The tall front cover of a robot is screwed at its top to a mast, and its two sides need locating at the foot. One anchor does this on each side, so 120 are needed a year. Take the datum at a fixed 5 mm pin that stands 9 mm out of a level mudguard. The cover's side is a 3 mm ABS skin that leans outward by 0.6° as it rises and ends 65 mm above the mudguard. Carried on down to the mudguard, its inner face would lie 21 mm outboard of the pin. It has two 4.2 mm rivet holes, 74 mm above the mudguard and 40 mm apart, centred on the pin. The cover is lowered from above through a close opening, so no more than 2 mm may stand outside the skin. Formed skins vary by about 1 mm. A sideways push of up to 50 N reaches the foot.

The cover has to find its place as it comes down, with no screw to reach inside. An angle riveted to the skin does that: its foot drops over the pin and rests on the mudguard.

It is laser cut from 3 mm aluminium 5052 and folded once. The leg lies flat on the inside of the skin, so only the rivet heads show outside. It is 100 mm wide and its rivets are 80 mm apart, which leaves 10 mm beside each rivet. With 50 N at the pin the leg bends under about 3.7 N m, or 25 N/mm², far below yield. The ABS skin is no thicker and takes the same moment at the rivets, so it sets the width. Behind a leg of 60 mm, with rivets 40 mm apart, the skin would see 41 N/mm² if only that width bore the moment, and ABS yields at about 40. The skin to either side helps, but that leaves no sure margin. Over 100 mm the skin sees 25 N/mm², or 27 with the two rivet holes taken off. The cover's designer is asked to set its rivet holes 80 mm apart instead of 40, still centred on the pin. Until they are, this anchor does not fit the cover.

The eye in the foot is 7 mm for a 5 mm pin. That is 1 mm of play all round, as much as the skins vary. The foot runs 11 mm past the pin, and the eye lies about 10 mm clear of the bend, so folding does not pull it out of round.

CAD program (CadQuery, mm):

```python
"""Tower anchor. The origin lies on the skin's outer face, midway between the rivets; x runs level along the skin, y up it and z outward.
The pin meets the mudguard at about y = -74, z = -24."""

import math
import cadquery as cq

RIVET_HOLE = 4.2
WALL = 3
TOWER_SEAM = -328
TOWER_SIDE = ((281, TOWER_SEAM, 770), (1, -0.06, -0.01))
ANCHOR_Z = 374
ANCHOR_W = 100  # spreads the pin's load over the ABS skin
ANCHOR_PITCH = 80  # the cover's rivet holes, 40 apart in the brief, must get the same pitch
ANCHOR_REACH = 24
ANCHOR_EYE = 7
SHEET, BEND_R = 3, 4
FENDER_Z = 300


# Stands on the mudguard, over a pin that locates the tower's side
lean = math.asin(TOWER_SIDE[1][2] / math.hypot(*TOWER_SIDE[1]))


def on_foot(out, height):
    """The (y, z) of a point of the foot, at a height above the mudguard."""
    return ((FENDER_Z + height - ANCHOR_Z - out * math.sin(lean)) / math.cos(lean), out)


outer = on_foot(-WALL, 0)
inner = on_foot(-WALL - SHEET, SHEET)
tip_y, tip_z = on_foot(-ANCHOR_REACH - 11, SHEET / 2)
dy, dz = SHEET / 2 * math.cos(lean), SHEET / 2 * math.sin(lean)

anchor = (
    cq.Workplane("YZ")
    .polyline([
        (10, -WALL),
        outer,
        (tip_y - dy, tip_z - dz),
        (tip_y + dy, tip_z + dz),
        inner,
        (10, -WALL - SHEET),
    ])
    .close()
    .extrude(ANCHOR_W / 2, both=True)
    .edges(cq.selectors.NearestToPointSelector((0, *outer)))
    .fillet(BEND_R + SHEET)
    .edges(cq.selectors.NearestToPointSelector((0, *inner)))
    .fillet(BEND_R)
)

rivets = (
    cq.Workplane("XY")
    .pushPoints([(-ANCHOR_PITCH / 2, 0), (ANCHOR_PITCH / 2, 0)])
    .circle(RIVET_HOLE / 2)
    .extrude(-8)
)

# The pin stands upright, so it leans against the skin
pin_plane = cq.Plane(
    origin=(0, FENDER_Z - ANCHOR_Z, -ANCHOR_REACH),
    xDir=(1, 0, 0),
    normal=(0, math.cos(lean), math.sin(lean)),
)
pin = cq.Workplane(pin_plane).circle(ANCHOR_EYE / 2).extrude(2 * SHEET + 1, both=True)

result = anchor.cut(rivets).cut(pin)
```
